Upper half of a robotic mower's sealed chassis; 20,000 a year; hose jets. Datum: x tailward from the axle, z from the lawn, mm.

- Tub rim, z 140: half outline (−141,60) (−108,109) (252,109) (297,71) (309,49), R14; outside it a 4.5-wide, 4.5-deep groove holds a 4×4 cord, squeezed 1.2.
- 4.2 screws: (−152,±35) (−70,±120) (45,±120) (192,±120) (285,±95.5) (320,±40).
- Cutter cup, Ø75 over its keys, at (82,0) with an arm to x 153, stops at z 190.5.
- Shell posts (−87,0) (242,±107): Ø20 feet rest at z 143.5, lift sensors below; caps at z 164, screws ±17.5 (first: y; others: x).
- Height drum, Ø54 to z 186, stem Ø12, at (174,0); detent ball Ø5, 16 aside, z 207.
- Console on z 194: screws (226,±47) (280,±47); 200 N down.
- Boards below: z 189.2, screws (245,±22); z 183.5, (14,±17).
- Switch Ø20 (192,−60), panel 1.5.
- Speaker Ø28 facing +y at (136,107,170), grille screws ±24.
- Label 33×52 facing −y, (141,−120,140).

Water must not get past anything mounted here, so as much as possible works through closed walls. The post feet stand in wells with a 3.5 mm floor, through which the sensors read; a slot drains each well. Boards hang from blind bosses.

Glass-filled polyamide keeps the flange stiff between screws, and moulding forms all the bosses in one piece. Walls are 3.5 mm. A flat flange lies on the rim, and a tongue under it reaches 1.7 mm into the groove, leaving 2.8 mm for the cord.

A dome rises to z 194, so its underside at 190.5 is the cup's upper stop. Ribs 9 mm deep stiffen the roof mainly ahead of the console, so the 200 N is still to be tested. The stem passes a boss with a recess for an O-ring. The roof is thinned to 1.5 mm round the switch. A side core forms the speaker's seat, and a wall across the flange carries the label.

CAD program (build123d, mm):

```python
"""Lid."""

import functools
import math
from build123d import *

DRAFT = math.tan(math.radians(0.6))
THREADS = {2.9: (6.2, 2.45, 3.3, 5.5, 2.4), 3.5: (7.4, 2.95, 3.9, 6.6, 2.9), 4.2: (9, 3.55, 4.6, 8, 3.5)}
WALL = 3.5
RIB, RIB_HEIGHT = 2.2, 9
COVE = 1.8  # radius where two walls meet
RIM = 140
DOME = 194
SHELF = RIM + WALL
TUB_HIGH = [(-141, 60), (-108, 109), (252, 109), (297, 71), (309, 49)]
LID_DOME = [(-54, 70), (-32, 102), (190, 102), (216, 66), (298, 62)]
CORNER = 14
GROOVE, GROOVE_DEPTH, LIP = 4.5, 4.5, 2
CORD, CORD_SQUEEZE = 4, 1.2
LID_SCREWS = [(x, s * y) for x, y in ((-152, 35), (-70, 120), (45, 120), (192, 120), (285, 95.5), (320, 40)) for s in (-1, 1)]
FORK_GAP = 4.6
LID_FORKS, LID_FORK_Y = (82, 128), 61
PLATE = (60, 181, 100, 192, -120)  # rating plate behind the left wheel: x from and to, z from and to, y at its foot
PLATE_TAPER = 5  # from the flange down to its foot each end draws in by this much, for the mould's shut-off
GRILLE_AT = (136, 170)
GRILLE_SEAT = 107
GRILLE_SCREW = 24
SPEAKER_D = 28
CUT_TRAVEL = 20
KNOB_X = 174
LEAD = 48
WORM_TOP = 186
HEIGHT_STEP, TICK_R, TICK_W, TICK_DEPTH = 5, 25, 1.2, 0.5
STEP_ANGLE, STEPS = 360 * HEIGHT_STEP / LEAD, CUT_TRAVEL // HEIGHT_STEP  # from one detent to the next; so many to each side
STEM_D = 12
DETENT_R = 16
DETENT_BALL = 5
DETENT_Z = 207
POSTS = [(-87, 0), (242, -107), (242, 107)]
POST_BORE = 20.4
TOWER_TOP = 164
POST_SCREW_R = 17.5
CONSOLE_SCREWS = [(x, y) for x in (226, 280) for y in (-47, 47)]
SWITCH_AT, SWITCH_HOLE, SWITCH_PANEL = (192, -60), 20, 1.5
KEY_Z = 189.2
KEY_SCREWS = [(245, -22), (245, 22)]
KEY_SOCKETS, PIN_RELIEF = {"main": (232, 4), "sounder": (257, 4)}, (5, 20, 1.5)  # a pocket in the lid over each socket's pins
BUMP_Z = 183.5
BUMP_SCREWS = [(14, -17), (14, 17)]


def both(half):
    """A whole outline, counter-clockwise, from its right half."""
    return [(x, -y) for x, y in half] + half[::-1]


def oblong(length, width, x=0.0):
    return both([(x - length / 2, width / 2), (x + length / 2, width / 2)])


def outline(points, r, inset=0.0):
    """A counter-clockwise outline, moved inward by inset."""
    corners, arcs = [Vector(p) for p in points], []
    for a, b, c in zip(corners[-1:] + corners, corners, corners[1:] + corners[:1]):
        u, v = (b - a).normalized(), (c - b).normalized()
        turn = math.atan2(u.cross(v).Z, u.dot(v))
        left = Vector(0, 0, 1).cross(u + v).normalized()
        tip, radius = b + left * (inset / math.cos(turn / 2)), math.copysign(max(r - inset * math.copysign(1, turn), 0.5), turn)
        leg = radius * math.tan(turn / 2)
        arcs.append((tip - u * leg, tip + left * (radius / math.cos(turn / 2) - radius), tip + v * leg))
    return Wire([e for a, b in zip(arcs, arcs[1:] + arcs[:1]) for e in (Edge.make_three_point_arc(*a), Edge.make_line(a[2], b[0]))])


def tapered(points, r, *levels):
    """A solid through an outline at levels (z, inset); a third number rounds the edge at that level."""
    solid = Solid.make_loft([Pos(0, 0, z) * outline(points, r, inset) for z, inset, *_ in levels], ruled=True)
    for z, _, radius in (level for level in levels if len(level) == 3):
        solid = solid.fillet(radius, edges_at(solid, z))
    return solid


def edges_at(part, z):
    """The level edges at height z."""
    return ShapeList(edge for edge in part.edges() if all(abs((edge @ t).Z - z) < 0.001 for t in (0, 0.5, 1)))


def face_at(part, z):
    """The largest level face at height z."""
    return part.faces().filter_by(Plane.XY).filter_by_position(Axis.Z, z - 0.001, z + 0.001).sort_by(SortBy.AREA)[-1]


def roots(part, z):
    """The edges round all that stands on the level face at height z, or opens in it."""
    return face_at(part, z).inner_wires().edges()


def slab(points, r, root, tip, inset=0.0):
    """An outline drawn from root to tip, with draft."""
    return tapered(points, r, (root, inset), (tip, inset + abs(tip - root) * 2 * DRAFT))


def turned(*profile):
    """A profile (r, z) revolved about Z; a third number rounds that corner."""
    face = Face(Wire.make_polygon([(r, 0, z) for r, z, *_ in profile]))
    for r, z, radius in (point for point in profile if len(point) == 3):
        face = face.fillet_2d(radius, face.vertices().sort_by_distance((r, 0, z))[:1])
    return Solid.revolve(face, 360, Axis.Z)


def peg(d, root, tip, draft=DRAFT):
    """A boss or core pin along Z, d across at its tip."""
    return turned((0, root), (d / 2 + abs(tip - root) * draft, root), (d / 2, tip), (0, tip))


def pin(d, z0, z1):
    return peg(d, z0, z1, 0)


def core_pin(d, mouth, floor):
    """A moulded hole, d across at its mouth."""
    return peg(d - 2 * abs(floor - mouth) * DRAFT, mouth, floor)


def rib(points, thick, root, tip):
    """A rib in the XZ plane with an outline (x, z); it is thick at its tip, and grows toward its root."""
    half = lambda z: thick / 2 + (z - tip) * math.copysign(DRAFT, root - tip)
    return Solid.make_loft([Wire.make_polygon([(x, s * half(z), z) for x, z in points]) for s in (-1, 1)], ruled=True)


def web(x0, x1, root, tip, thick):
    """A plain rib from x0 to x1."""
    lean = abs(tip - root) * DRAFT
    return rib([(x0, root), (x1, root), (x1 - lean, tip), (x0 + lean, tip)], thick, root, tip)


def cable_fork(root, way):
    """A fork on a rib that holds the harness; it stands on (1) or hangs from (-1) a wall at height root."""
    side = [(FORK_GAP / 2 + y, root + way * z) for y, z in ((3.6, -1), (3, 22), (0.4, 22), (0, RIB_HEIGHT))]
    return Rot(0, 0, 90) * rib(side + [(-y, z) for y, z in side[::-1]], RIB, root, root + way * 22)


def post_screws(x, y):
    return [(x + (s * POST_SCREW_R if y else 0), y + (0 if y else s * POST_SCREW_R)) for s in (-1, 1)]


def tick(start, step, z):
    length = 5.5 - step / 2
    return slab(oblong(length, TICK_W, start + length / 2), 0.5, z + 1, z - TICK_DEPTH)


DOME_LEAN = 1.2


@functools.cache
def lid_room():
    return tapered(both(LID_DOME), CORNER, (RIM - 3, WALL), (DOME - WALL - 4, WALL + DOME_LEAN, COVE), (DOME - WALL, WALL + DOME_LEAN + 4, COVE))


def rating_plate():
    """The wall that shows behind the left wheel. It is rounded into the lid's flange: below, as far as the tub's rim leaves room."""
    x0, x1, z0, z1, y = PLATE
    rise, root, toe = (z1 - z0) * DRAFT, y + 3.6, y + 6
    with BuildPart() as plate:
        with BuildSketch(Plane.YZ.offset(x0 - 1)) as section:
            Polygon((y, z0), (y + 2.2, z0), (root, RIM), (toe, RIM), (toe, SHELF), (root, SHELF), (y + rise + 2, z1), (y + rise, z1), align=None)
            for z, radius in ((SHELF, COVE), (RIM, 0.8)):
                fillet(section.vertices().sort_by_distance((root, z, 0))[0], radius)
        extrude(amount=x1 - x0 + 2)
        with BuildSketch(Plane.XZ):
            Polygon((x0 + PLATE_TAPER, z0), (x1 - PLATE_TAPER, z0), (x1, RIM), (x1 - rise, z1), (x0 + rise, z1), (x0, RIM), align=None)
        extrude(amount=-y + 1, mode=Mode.INTERSECT)
    return plate.part


@functools.cache
def plain_lid():
    """The lid without what the side core forms."""
    high, tongue, under = both(TUB_HIGH), RIM - GROOVE_DEPTH + CORD - CORD_SQUEEZE, DOME - WALL
    with BuildPart() as lid:
        add(slab(high, CORNER, RIM, SHELF, -GROOVE - LIP - 2))
        add(tapered(both(LID_DOME), CORNER, (RIM, 0), (DOME - 5.5, DOME_LEAN), (DOME, DOME_LEAN + 5.5)))
        add(lid_room(), mode=Mode.SUBTRACT)
        fillet(roots(lid, SHELF), COVE)
        fillet(roots(lid, RIM), COVE + WALL)
        add(slab(high, CORNER, RIM + 1, tongue, 1 - GROOVE) - slab(high, CORNER, tongue - 1, RIM + 2, -1.1))
        with Locations(*LID_SCREWS):
            add(peg(12, RIM, SHELF))
        ribs = [Pos(0, s * v) * web(-60, end, under + 1, under - RIB_HEIGHT, RIB) for v, end in ((46, 205), (76, 220)) for s in (-1, 1)]
        ribs += [Pos(u, 0) * Rot(0, 0, s * 90) * web(start, 110, under + 1, under - RIB_HEIGHT, RIB) for u, start in ((-15, -1), (35, 46), (82, 46), (128, 46), (174, 46)) for s in (-1, 1)]
        add([solid & tapered(both(LID_DOME), CORNER, (RIM, 2), (DOME - 7, DOME_LEAN + 2), (DOME - 1, DOME_LEAN + 8)) for solid in ribs])
        with Locations(*[(x, s * LID_FORK_Y) for x in LID_FORKS for s in (-1, 1)]):
            add(cable_fork(under, -1))
        add(rating_plate())
        for x, y in POSTS:
            add([Pos(x, y) * peg(POST_BORE + 4.6, RIM, TOWER_TOP), *[Pos(u, v) * peg(THREADS[3.5][0] + 2, RIM, SHELF) for u, v in post_screws(x, y)]])
            with Locations(*post_screws(x, y)):
                add(peg(THREADS[2.9][0], SHELF, TOWER_TOP))
                add(core_pin(THREADS[2.9][1], TOWER_TOP, TOWER_TOP - 12), mode=Mode.SUBTRACT)
            with Locations((x, y, 0)), PolarLocations(0, 2, 0 if y else 90):
                add(web(POST_BORE / 2 + 1, POST_SCREW_R - 2, SHELF - 1, TOWER_TOP - 1, 1.6))
            drain = Rot(0, 0, math.copysign(90, y) if y else 180) * web(POST_BORE / 2 - 2, POST_BORE / 2 + 4, TOWER_TOP + 1, SHELF, 2)
            add([Pos(x, y) * peg(POST_BORE, TOWER_TOP, SHELF), Pos(x, y) * drain], mode=Mode.SUBTRACT)
        # The height screw's bearing with its O-ring's recess, and the detent's socket
        add([Pos(KNOB_X, 0) * peg(STEM_D + 6, under + 1, WORM_TOP + 0.3), Pos(KNOB_X, 0) * peg(STEM_D + 8, DOME - 1, DOME + 4),
             Pos(KNOB_X, DETENT_R) * peg(DETENT_BALL + 3.4, DOME - 1, DETENT_Z + 0.8)])
        add([Pos(KNOB_X, 0) * peg(STEM_D + 0.3, WORM_TOP, DOME + 1), Pos(KNOB_X, 0) * pin(STEM_D + 3.3, DOME + 1, DOME + 5),
             Pos(KNOB_X, DETENT_R) * peg(DETENT_BALL + 0.05, DETENT_Z + 0.8, DOME)], mode=Mode.SUBTRACT)
        # The scale of the height of cut: a tick for each 5 mm, the longer the higher; the middle one lies on the console
        add([Pos(KNOB_X, 0) * Rot(0, 0, k * STEP_ANGLE) * tick(TICK_R, k, DOME) for k in range(-STEPS, STEPS + 1) if k], mode=Mode.SUBTRACT)
        with Locations(*CONSOLE_SCREWS):
            add(peg(THREADS[2.9][0], under + 1, DOME - 11))
            add(core_pin(THREADS[2.9][1], DOME, DOME - 9), mode=Mode.SUBTRACT)
        with Locations(*KEY_SCREWS):
            add([peg(THREADS[2.9][0], under + 1, KEY_Z), peg(THREADS[2.9][0], DOME - 1, KEY_Z + 11)])
            add(core_pin(THREADS[2.9][1], KEY_Z, KEY_Z + 9), mode=Mode.SUBTRACT)
        with Locations(*[(x, -y) for x, y in KEY_SOCKETS.values()]):
            add(slab(oblong(*PIN_RELIEF[:2]), 2, under - 0.5, under + PIN_RELIEF[2]), mode=Mode.SUBTRACT)
        with Locations(*BUMP_SCREWS):
            add(peg(THREADS[2.9][0], under + 1, BUMP_Z))
            add(core_pin(THREADS[2.9][1], BUMP_Z, BUMP_Z + 8.5), mode=Mode.SUBTRACT)
        with Locations(SWITCH_AT):
            add([pin(SWITCH_HOLE, under, DOME), peg(SWITCH_HOLE + 5, under - 0.5, DOME - SWITCH_PANEL)], mode=Mode.SUBTRACT)
        with Locations(*LID_SCREWS):
            add(pin(THREADS[4.2][2], RIM, SHELF), mode=Mode.SUBTRACT)
    return lid.part


GRILLE_PLACE = Plane((GRILLE_AT[0], 0, GRILLE_AT[1]), x_dir=(-1, 0, 0), z_dir=(0, 1, 0)).location

wall = LID_DOME[1][1] - 2
with BuildPart() as lid:
    add(plain_lid())
    with Locations(GRILLE_PLACE):  # the loudspeaker's seat and the grille's bosses
        add(peg(SPEAKER_D + 0.4, wall, GRILLE_SEAT))
        add([peg(SPEAKER_D - 3.6, GRILLE_SEAT, wall + 1), peg(10, GRILLE_SEAT, wall - 4)], mode=Mode.SUBTRACT)
        with GridLocations(2 * GRILLE_SCREW, 0, 2, 1):
            add(peg(THREADS[2.9][0], wall, GRILLE_SEAT))
            add(core_pin(THREADS[2.9][1], GRILLE_SEAT, wall - 0.5), mode=Mode.SUBTRACT)

result = lid.part
```
